Over each pair of low cabinet doors in the front of a wafer stocker, a crosspiece closes the door opening, separates it from the wall panel above, and holds the top of the cabinet behind. It spans 620 mm between two posts in a wall 30 mm thick, and has the height from 1030 mm above the floor, where the doors' opening and its middle upright end, to 1060 mm, where the panel's field begins. The cabinet weighs up to 40 kg with its centre of mass 180 mm behind the wall, stands against the crosspiece's rear face with two M5 screws 170 mm either side of the middle at 1045 mm, and has two more 660 mm lower. Sixty crosspieces a year go into cleanrooms at 20 to 24 °C.

The cabinet's weight tips its top away from the wall, and this rail holds it back: 392 N × 180 / 660 = 107 N, or about 54 N on each screw.

Height and depth are both given as 30 mm, so I take the 30 × 30 × 2 mm S235 tube that fills them, sawn to 620 mm and welded between the posts. It closes the opening with flat faces for the doors' frame below and the panel above.

If the two upper screws had to carry the whole cabinet, 196 N each at 140 mm from a post would make 27 N·m. With the pull to the rear that is about 20 MPa. The size comes from the wall, and strength follows.

Two M5 threads go into the rear wall at ±170 mm, half way up. The 2 mm wall gives them 2.5 pitches, plenty for 54 N. The front stays free of holes. Powder coat is applied to the welded frame.

The model, in FreeCAD:

```python
"""Door head rail."""

import FreeCAD as App
import Part
from FreeCAD import Vector

Y = Vector(0, 1, 0)
LENGTH = 3340
CORNER = 50
BAR = 30
LONG_SPAN = LENGTH - 2 * CORNER
BAR_TUBE = (BAR, BAR, 2)


def size(span):
    return span[1] - span[0]


DOOR_POST_X = 985
SIDE_BAY = (DOOR_POST_X + BAR / 2, LONG_SPAN / 2)
CABINET_SCREWS = (-170, 170)


def lying(section, length):
    """A tube along x that lies on z = 0 with its outer face at y = 0."""
    height, depth, wall = section
    outer = Part.makeBox(length, depth, height, Vector(-length / 2, 0, 0))
    corners = [e for e in outer.Edges if e.BoundBox.XLength > length / 2]
    outer = outer.makeFillet(wall, corners)
    inner = Part.makeBox(length + 2, depth - 2 * wall, height - 2 * wall,
                         Vector(-length / 2 - 1, wall, wall))
    return outer.cut(inner)


def back_holes(thread, xs, z):
    return [Part.makeCylinder(thread / 2, BAR_TUBE[2] + 2, Vector(x, BAR + 1, z), -Y) for x in xs]


piece = lying(BAR_TUBE, size(SIDE_BAY))
for hole in back_holes(5, CABINET_SCREWS, BAR / 2):
    piece = piece.cut(hole)

result = piece
Part.show(result)
```
